Please design the amber eye band of a toy robot's head. A red flashing 3 mm LED behind it should light the band, not show as a dot.

Heights are from the neck's base, depths from the floor of the recess in the ABS face.

- The recess is 18.1 mm wide at height 12 and 20.4 at height 15.7, where it ends in a wall. Its sides open forward by 1 degree. Its upper corners have a radius of 0.4 mm at the floor.
- Below height 11.95 a separate face plate fills it.
- The helmet's front stands about 8 mm above the floor, and the band should stay behind that, where fingers can't grip it.
- The LED sits on the middle line at height 13.8, its tip 1 mm behind the floor, in a hole of about 3.1 mm.

The toy is dropped from 0.9 m onto hard floors. Yearly need: 100,000.

The band has to carry light sideways and survive drops. I mould it in light-diffusing amber polycarbonate, which is tougher than acrylic, in a polished two-plate mould.

It is one solid piece, 3.55 mm high, from height 12.05 to 15.6. That leaves 0.1 mm to the face plate and to the upper wall. It widens with the recess, from 17.9 mm to 19.8 at height 15.2, and its flanks lean in by 2.2 degrees, so it leaves the mould freely. From there its upper corners are bevelled, to 19.2 mm at the top: sharp ones, 20 mm apart, would overlap the recess's 0.4 mm radii by 0.06 mm. A lower edge of 18.1 mm would have only 0.01 mm of room at each end. As it is, the band has at least 0.1 mm all round and drops in right down to the floor. The flat back gives a broad face to bond to the recess floor.

At its crown it is 5.6 to 5.8 mm deep, so it stays more than 2 mm behind the helmet's front. Such a thick section cools slowly, which I accept for a small part.

In front of the LED is a tapered blind hole, 1.8 mm wide and 2.6 deep. Its sloping wall turns part of the beam toward the ends. But it covers only a third of the LED's 3.1 mm hole, (1.8 / 3.1)² = 0.34. The rest of the light passes beside it, and a clear band would let it straight through, to show as a dot. There is no height for a wider hole, so I chose a light-diffusing grade of the amber polycarbonate. It scatters that light inside the band, at the cost of some brightness.

The part in FreeCAD (millimetres):

```python
"""Visor. From the floor of the face."""

import math
import FreeCAD as App
import Part
from FreeCAD import Vector

SKIN_DRAFT = 2.2
FACE_Z = (3.5, 12, 15.7)
FACE_HALF = (6.4, 9.2, 10.2)
LED_Z = 13.8


def tan(angle):
    return math.tan(math.radians(angle))


def arch(v, u, high, full, tilt):
    """Half a section at height v, from -u over the crown to u. full: 0.55 an ellipse, 1 nearly square."""
    flank = full * high
    knee = u - flank * tan(SKIN_DRAFT)
    quarters = [
        [(-u, 0), (-knee, flank), (-full * knee, high), (0, high)],
        [(0, high), (full * knee, high), (knee, flank), (u, 0)],
    ]
    edges = []
    for poles in quarters:
        curve = Part.BezierCurve()
        curve.setPoles([Vector(x, -w, v + w * tan(tilt)) for x, w in poles])
        edges.append(curve.toShape())
    edges.append(Part.LineSegment(Vector(u, 0, v), Vector(-u, 0, v)).toShape())
    return Part.Wire(edges)


def half(rows, tilts):
    """Half a sculpted body, lofted through rows (v, half width, height, fullness); its flat ends lean by tilts."""
    low, high = rows[0][0], rows[-1][0]
    sections = []
    for row in rows:
        share = (row[0] - low) / (high - low)
        sections.append(arch(*row, tilts[0] + (tilts[1] - tilts[0]) * share))
    return Part.makeLoft(sections, True, True)


rows = [(FACE_Z[1] + 0.05, FACE_HALF[1] - 0.25, 5.6, 0.62), (FACE_Z[2] - 0.5, FACE_HALF[2] - 0.3, 5.8, 0.62),
        (FACE_Z[2] - 0.1, FACE_HALF[2] - 0.6, 5.8, 0.62)]  # the last row bevels the upper corners, clear of the recess's radii
visor = half(rows, tilts=(1, -1))

# spreads part of the light; the light-diffusing polycarbonate spreads the rest
recess = Part.makeCone(1.8 / 2, 1.8 / 2 - 2.6 * tan(8), 2.6, Vector(0, 0, LED_Z), Vector(0, -1, 0))
visor = visor.cut(recess).removeSplitter()

result = visor
Part.show(result)
```
